Each end of the vehicle has a safety scanner of 1.2 kg, and it has to keep its aim. Your part joins it to the frame.

Datum is the lower of two M6 threads in the frame's end rib; the other is 55 above it. The rib's flat face reaches from 18 outboard of them to 44 inboard. The scanner's flat back has three M6 threads, 9 deep, at 99 inboard and 0 up, 99 and 65, and 66 and 32. Its body covers 14 to 116 inboard, and its back is to stand 8 to 12 in front of the rib's face. From behind, the scanner's threads are free to reach. Someone may kick the scanner with 300 N. It gets damp in there. We build 80 a year.

Both faces are flat and parallel, so a flat plate does it, with no bend that could spoil the scanner's aim. It is 128 × 96 with R6 corners, and covers all five screws.

The plate overhangs the rib. A 300 N kick at the scanner's inboard edge acts 72 mm beyond the rib: 21.6 N m on a section of 96 × 9.53 mm gives 15 MPa, so it springs back. The 9.53 thickness also puts the scanner within the 8 to 12 asked.

All holes are 7 mm, which gives the M6 screws a little room for adjustment. The rib's screws go in from the front, beside the scanner, and the scanner's own from behind. It is laser-cut from 304, tumbled and passivated, with no machining.

CAD program (build123d, mm):

```python
"""Scanner plate. x runs inboard and y up, and the datum thread is at (-274, 200). The rib's face is z = 0; the scanner sits on the other face."""

from build123d import *

ON_BASE = (Align.CENTER, Align.CENTER, Align.MIN)
WEB_T = 9.53
SCANNER_X = -209
SCANNER_W = 102
SCANNER_SCREWS, SCANNER_PLATE_SCREWS = ((-175, 200), (-175, 265), (-208, 232)), ((-274, 200), (-274, 255))


def rod(d, z0, z1, spots=((0, 0),), mode=Mode.ADD):
    with Locations(*[(x, y, z0) for x, y in spots]):
        Cylinder(d / 2, z1 - z0, align=ON_BASE, mode=mode)


def bore(d, z0, z1, spots=((0, 0),)):
    rod(d, z0, z1, spots, Mode.SUBTRACT)


with BuildPart() as plate:
    with BuildSketch():
        with Locations((SCANNER_X - 14, 232)):
            RectangleRounded(SCANNER_W + 26, 96, 6)
    extrude(amount=WEB_T)
    bore(7, 0, WEB_T, SCANNER_SCREWS + SCANNER_PLATE_SCREWS)

result = plate.part
```
